- Closes the wiring room in the foot of a robot arm from below, so that leads stay in and splashes stay out while the arm is carried or bolted down.
- Datum: the foot's mounting face, which later stands on a flat plate. Nothing may project past it.
- The foot has a round recess 120.6 mm across and 4 mm deep. Its floor is a flat ledge in to 107 mm; from there a second ledge, 1 mm deeper, runs in to 102 mm and takes the foam.
- Three M3 threads, 6 mm deep, lie in the first ledge on a 113 mm circle, evenly spaced. Button heads are 1.65 mm high.
- A foam ring, 98 to 106.4 mm across, sticks to the cover and is squeezed from 1.5 to 1 mm.
- Load: the foam's pressure and careless hands.
- 4,000 a year.

The cover only has to stay flat against soft foam, so a plain disc does. It is laser-cut from 1.5 mm aluminium 5052-H32, which needs no coating indoors, and tumbled to take the burr off the edge that a fitter holds.

The height decides the thickness. Sheet and screw head together take 1.5 + 1.65 = 3.15 mm of the 4 mm recess, which leaves 0.85 mm above the plate underneath.

At 120 mm across, the disc has 0.3 mm of play all round and drops in without fitting. Three 3.4 mm holes on the 113 mm circle match the threads. They lie outside the foam, so the screws need no seals of their own. With equal spacing and no bends, the cover fits in three positions and, until the foam is stuck on, either way up.

CAD program (CadQuery, mm):

```python
"""Base cover. Z = 0 is its lower face, 2.5 mm above the foot's mounting face."""

import cadquery as cq

COVER_R = 60
COVER = 1.5
COVER_SCREW_R = 56.5

CLEARANCE = {2: 2.4, 3: 3.4, 4: 4.5, 5: 5.5, 6: 6.6}

cover = (
    cq.Workplane("XY")
    .circle(COVER_R)
    .extrude(COVER)
    .faces(">Z")
    .workplane(origin=(0, 0, COVER))
    .polarArray(COVER_SCREW_R, 60, 360, 3)
    .hole(CLEARANCE[3])
)

result = cover
```
